Under the engine of an underground loader, the bay has to be closed against stones by a part that may scrape over the odd lump of coal; it carries no machinery. It fits between two main plates whose inner faces are 1000 mm apart and whose lower edges, measured from the closure's front edge, run level for 1370 mm and then rise 120 mm over the next 650 mm to the tail plate. The engine's sump plug sits on the centreline 1090 mm behind that front edge, about 200 mm above the closure, and must be reached from below; 40 are needed a year.

The closure follows a level line and one rise, so a single sheet with one bend of about 10.5° does it, without a cross seam where stones scrape. It is 12 mm S355, laser-cut and bent on the brake to 36 mm inside, three times its thickness.

The width is the full 1000 mm between the main plates, so both long edges can be welded to them and the plate also ties them together. Its underside lies flush with their lower edges, which leaves no ledge along them.

A 160 mm hole under the sump plug lets a socket and the stream of old oil through. It is cut with the outline, and its edge stays almost 200 mm ahead of the bend, so bending doesn't distort it. The plate is painted with the frame.

The part in CadQuery (millimetres):

```python
"""Engine belly plate. x runs rearward, with the front edge at 2060; y runs up, with the level underside at 345; z runs across, from one main plate at 0 to the other at 1000."""

import math
import cadquery as cq

BELLY = 345
REAR_IN = 500
SKIN_T = 12
SKIN_R = 36
RISE_X = 3430
TAIL_END = 4130
TAIL_Z = 465
TAIL_T = 50
TAIL_X = TAIL_END - TAIL_T

BELLY_LINE = [(RISE_X, BELLY), (TAIL_X, TAIL_Z)]
SUMP_LINE = [(2060, BELLY), *BELLY_LINE]

rise = math.atan2(TAIL_Z - BELLY, TAIL_X - RISE_X)
inner_bend = (RISE_X - SKIN_T * math.tan(rise / 2), BELLY + SKIN_T)
top_line = [
    (TAIL_X - SKIN_T * math.sin(rise), TAIL_Z + SKIN_T * math.cos(rise)),
    inner_bend,
    (2060, BELLY + SKIN_T),
]

plate = (
    cq.Workplane("XY")
    .polyline(SUMP_LINE + top_line)
    .close()
    .extrude(2 * REAR_IN)
    .edges(cq.selectors.NearestToPointSelector((RISE_X, BELLY, REAR_IN)))
    .fillet(SKIN_R + SKIN_T)
    .edges(cq.selectors.NearestToPointSelector((*inner_bend, REAR_IN)))
    .fillet(SKIN_R)
)

# under the sump plug
plug_hole = cq.Workplane("XZ", origin=(3150, BELLY, REAR_IN)).circle(160 / 2).extrude(-SKIN_T)

result = plate.cut(plug_hole)
```
